Needed: 20,000 a year of the nut that sets a lathe tool's height. It runs on a fixed upright M10 x 1 stud, and its underside lands on the flat top of the tool post, carrying the holder.

From the stud's axis:
- The post's top begins 6.8 mm behind. The nut must land at least 2 mm past that edge, squarely.
- The nearest screws, 8 mm across, stand 17.1 mm away and can rise beside the nut.
- A washer, 10.2 mm inside and 15 mm outside, bears on the top, pressed by a lock nut jammed with 5 N m.

At most 5.2 mm of the stud's length is free for it: 36.5 mm stands clear, less 23 mm of height travel, 8 mm of lock nut and 0.3 mm of flattened washer. Oily fingers turn it and must set the height to 0.05 mm. When the holder is dropped on, the post knocks the underside with 200 N, 8.8 mm from the axis. Chips and coolant reach it.

Reach decides the diameter. A 20 mm flat face lands 10 − 6.8 = 3.2 mm past the post's edge, and a 22 mm rim still clears the screws by 17.1 − 4 − 11 = 2.1 mm.

The nut is round with a diamond knurl, 0.8 mm pitch and 0.3 mm deep, for oily fingers. A step of 0.05 mm is 18 degrees, or 3.5 mm at the rim.

It is 5 mm thick. Countersinks of 10.2 mm at both ends leave about 3.8 mm of full thread. Jamming with 5 N m presses with about 2,600 N, some 47 MPa of shear over half of that thread's area, so plain 11SMnPb30 is strong enough and needs no hardening.

That steel turns and knurls quickly from bar. The seat and thread are cut in one chucking, which keeps them square; the top is faced after parting off. Sloped rims, 0.6 mm high, end the knurl short of both faces. The nut is blackened and relies on oil against rust.

The part in CadQuery (millimetres):

```python
"""Height nut."""

from math import cos, pi, radians
import cadquery as cq

STUD_D = 10
NUT_D = 22
NUT_T = 5
NUT_FACE_D = 20
NUT_CHAMFER = 0.6  # along the rim
NUT_COUNTERSINK = 10.2
KNURL_PITCH = 0.8  # DIN 82 diamond knurl
KNURL_DEPTH = 0.3
KNURL_ANGLE = 30

sink = (NUT_COUNTERSINK - STUD_D) / 2  # depth of the 90 degree countersinks

nut = (
    cq.Workplane("XZ")
    .polyline([
        (STUD_D / 2, sink), (NUT_COUNTERSINK / 2, 0),
        (NUT_FACE_D / 2, 0), (NUT_D / 2, NUT_CHAMFER),
        (NUT_D / 2, NUT_T - NUT_CHAMFER), (NUT_FACE_D / 2, NUT_T),
        (NUT_COUNTERSINK / 2, NUT_T), (STUD_D / 2, NUT_T - sink),
    ])
    .close()
    .revolve(360, (0, 0, 0), (0, 1, 0))
)

# Diamond knurl: a ring of vee grooves leaning each way
teeth = round(pi * NUT_D * cos(radians(KNURL_ANGLE)) / KNURL_PITCH)
vee = 1.2 * KNURL_DEPTH
for lean in (KNURL_ANGLE, -KNURL_ANGLE):
    groove = (
        cq.Workplane("XY", origin=(0, 0, -NUT_T))
        .polyline([(0, 0), (vee, -vee), (vee, vee)])
        .close()
        .extrude(2 * NUT_T)
        .rotate((0, 0, 0), (1, 0, 0), lean)
        .val()
    )
    grooves = (
        cq.Workplane("XY", origin=(0, 0, NUT_T / 2))
        .polarArray(NUT_D / 2 - KNURL_DEPTH, 0, 360, teeth)
        .eachpoint(lambda loc: groove.moved(loc), useLocalCoordinates=True)
    )
    nut = nut.cut(grooves)

result = nut
```
